- Top or bottom member of a fixed framed front that hides a basin; the front measures 519 x 132 mm. Four per vanity, 4,000 a year.
- Datum: the front's middle, its outer long edge and its back face.
- End uprights: 18 mm thick, with a 26 mm flat and a 12 mm moulded edge. Each has an open mortise 6 mm wide and 18.2 mm deep, starting 26 mm in from the front's end. It lies in mid-thickness and keeps its full width for 22 mm from the front's long edge.
- A 9 mm panel sits flush with the back; its 4.5 mm tongue, 4.5 to 9 mm from the back, reaches 5 mm into the frame.
- A 12 mm plywood board lies flat behind. Its countersunk 4 mm holes are at ±100 mm, 22 mm in from the long edge, and no fixing may show in front.
- The front never opens. It carries its own weight and the odd tug on a knob.
- Basin splashes, steam.

Since the front is held from behind, the rail has to offer wood for screws without letting them through. It is 18 mm thick, and its two pilot holes are 2.5 mm across and 14 mm deep. A 3.5 x 25 mm screw through the 12 mm board enters by 13 mm. At 22 mm from the edge the holes sit in the full thickness, nearly 9 mm from the panel groove.

Pine, run with the same 26 mm flat and 12 mm moulded edge as the uprights, is crosscut, mitred at the moulded edge and tenoned. The shoulders are 467 mm apart, and with an 18 mm tenon at each end the piece is 503 mm long. The tenons are 5.8 mm thick, a glue fit in the 6 mm mortises, and 22 mm high.

Top and bottom rails are the same piece turned round.

CAD program (OpenSCAD, mm):

```openscad
// False front rail.

$fn = 96;

WIDTH = 1524;
OVERHANG = 10;
CASE_X = WIDTH / 2 - OVERHANG;
BOARD = 18;
POST = 52;
RAIL_X = CASE_X - POST;
STACK_X = 136;
OUTER_STILE = 21;
BAY_IN = STACK_X + BOARD;
BAY_OUT = RAIL_X - OUTER_STILE;
FALSE_SCREW_X = 100;
PILOT = 2.5;
PILOT_DEEP = 14;
FIT = 0.2;
GAP = 3;
DRAWER_FLAT = 26;
EDGE_W = 12;
EDGE_BEVEL = 3.5;
EDGE_DROP = 5;
PANEL_T = 9;
TONGUE = 4.5;
GROOVE = 6;
TENON_T = 6;
TENON_L = 18;
TENON_SHOULDER = 4;
FALSE_W = BAY_OUT - BAY_IN - 2 * GAP;
FRONT_SCREW_IN = 22;

COVE_STEPS = 16;
eps = 0.01;

// Flat face, then a bevel and a shallow cove down toward the panel's groove.
module frame_section(flat) {
    inner = flat + EDGE_W;
    back_lip = PANEL_T - TONGUE - FIT;
    groove = [[inner, back_lip], [inner - GROOVE, back_lip], [inner - GROOVE, PANEL_T], [inner, PANEL_T]];
    // The cove leaves the groove's lip level with the face
    run = EDGE_W - EDGE_BEVEL;
    rise = EDGE_DROP - EDGE_BEVEL;
    radius = (run^2 + rise^2) / (2 * rise);
    half = atan2(rise, run);
    cove = [
        for (i = [0 : COVE_STEPS])
            let (a = 2 * half * i / COVE_STEPS)
            [inner - radius * sin(a), BOARD - EDGE_DROP + radius * (1 - cos(a))]
    ];
    polygon(concat([[flat, BOARD], [0, BOARD], [0, 0], [inner, 0]], groove, cove));
}

width = FALSE_W;
flat = DRAWER_FLAT;
screws_x = [-FALSE_SCREW_X, FALSE_SCREW_X];

shoulder = width / 2 - flat;

module mitre() {
    translate([0, 0, -eps])
        linear_extrude(BOARD + 2 * eps)
            polygon([
                [shoulder + eps, flat - eps],
                [shoulder + eps, flat + EDGE_W + eps],
                [shoulder - EDGE_W - eps, flat + EDGE_W + eps]
            ]);
}

module tenons() {
    translate([-(shoulder + TENON_L), 0, (BOARD - TENON_T + FIT) / 2])
        cube([2 * (shoulder + TENON_L), flat - TENON_SHOULDER, TENON_T - FIT]);
}

module rail() {
    difference() {
        rotate([90, 0, 90])
            linear_extrude(2 * shoulder, center = true)
                frame_section(flat);
        mitre();
        mirror([1, 0, 0]) mitre();
    }
    tenons();
}

module pilots() {
    for (x = screws_x)
        translate([x, FRONT_SCREW_IN, -eps])
            cylinder(d = PILOT, h = PILOT_DEEP + eps);
}

difference() {
    rail();
    pilots();
}
```
